Two of these upright plates, 126 mm apart, form the column that carries a lifting boom; 80 are needed a year for outdoor machines. From the front slide tube's axis, with distances rearward and up, the 70 mm slide tubes sit at (0, 0) and (310, 0), the lift cylinder's 30 mm pin at (90, 15) and the boom's 35 mm pin at (390, 593). At worst the boom pin pulls one plate up with 24 kN, and the cylinder pushes down with 25 kN. A fixed 50 mm cylinder, with a pipe 32 mm above its axis, passes through at (200, 0). A valve bank bolts outside at (494, 583), on two M8 screws at opposite corners of 68 x 64 mm, and an M12 sensor sits at (335, 568). A tray stands 57 mm ahead; a wall stands 363 mm behind, 450 mm high.

The boom pin lies behind the wall that limits the column, so the plate must rise in front of that wall and lean back over it. This leaves a throat about 79 mm wide. There 24 kN pulls 68 mm behind the middle: 1.63 kN m / 12.4 cm³ + 23 kN / 946 mm² = 156 MPa in a 12 mm plate. Sideways bending comes on top and should be measured, so I choose S355 and round the inner corner to 30 mm.

The foot is long enough to hold both slide tubes in 70.4 mm holes, where they are welded. A keyhole clears the fixed cylinder by 4 mm all round and lets its pipe through.

The plate is laser-cut and tapped. Its pin holes are reamed in line with the other plate's after welding, because weld shrinkage would put them out of line. All four corners of the valve pattern are tapped, so one plate serves either side.

The part in FreeCAD (millimetres):

```python
"""Column cheek. x runs rearward and y up; the front slide tube's axis, the brief's datum, is at (700, 200)."""

import math
import FreeCAD as App
import Part
from FreeCAD import Vector

PLATE_T = 12
SHIFT_BARS = [(700, 200), (1010, 200)]
SHIFT_AT = (900, 200)
PIVOT, LIFT_BASE = (1090, 793), (790, 215)
BOOM_SWITCH = (1035, 768)  # in the column's cheek, where the boom lug covers it up to 20 degrees of lift
SHIFT_PIPE = 32
BANK_AT, BANK_SCREWS = (1194, 783), [(-34, -32), (34, 32)]


def outline(*corners):
    """A face through rounded corners (x, y, radius)."""
    points = [Vector(x, y, 0) for x, y, radius in corners]
    arcs = []
    for k, corner in enumerate(points):
        radius = corners[k][2]
        before = (points[k - 1] - corner).normalize()
        after = (points[(k + 1) % len(points)] - corner).normalize()
        half = before.getAngle(after) / 2
        inward = (before + after).normalize()
        setback = radius / math.tan(half)
        arcs.append((corner + before * setback,
                     corner + inward * (radius / math.sin(half) - radius),
                     corner + after * setback))
    edges = []
    for k, arc in enumerate(arcs):
        edges.append(Part.makeLine(arcs[k - 1][2], arc[0]))
        edges.append(Part.Arc(*arc).toShape())
    return Part.Face(Part.Wire(edges))


def holes(d, spots):
    return [Part.makeCylinder(d / 2, PLATE_T, Vector(x, y, 0)) for x, y in spots]


def shifted(spots, by):
    return [(x + by[0], y + by[1]) for x, y in spots]


part = outline((652, 152, 25), (1058, 152, 15), (1058, 662, 30), (1245, 728, 15), (1245, 838, 15), (1040, 850, 55),
               (851, 252, 30), (652, 248, 25)).extrude(Vector(0, 0, PLATE_T))
cuts = holes(70.4, SHIFT_BARS)
cuts += holes(35, [PIVOT])
cuts += holes(30, [LIFT_BASE])
cuts += holes(8, shifted(BANK_SCREWS + [(-y, z) for y, z in BANK_SCREWS], BANK_AT))
cuts += holes(12, [BOOM_SWITCH])

# passes the shift barrel and its pipe
barrel = Vector(*SHIFT_AT, 0)
pipe = barrel + Vector(0, SHIFT_PIPE, 0)
angle = math.asin((29 - 12) / SHIFT_PIPE)
right = Vector(math.cos(angle), math.sin(angle), 0)
left = Vector(-math.cos(angle), math.sin(angle), 0)
opening = Part.Wire([
    Part.makeLine(barrel + right * 29, pipe + right * 12),
    Part.Arc(pipe + right * 12, pipe + Vector(0, 12, 0), pipe + left * 12).toShape(),
    Part.makeLine(pipe + left * 12, barrel + left * 29),
    Part.Arc(barrel + left * 29, barrel - Vector(0, 29, 0), barrel + right * 29).toShape(),
])
cuts.append(Part.Face(opening).extrude(Vector(0, 0, PLATE_T)))

result = part.cut(cuts)
Part.show(result)
```
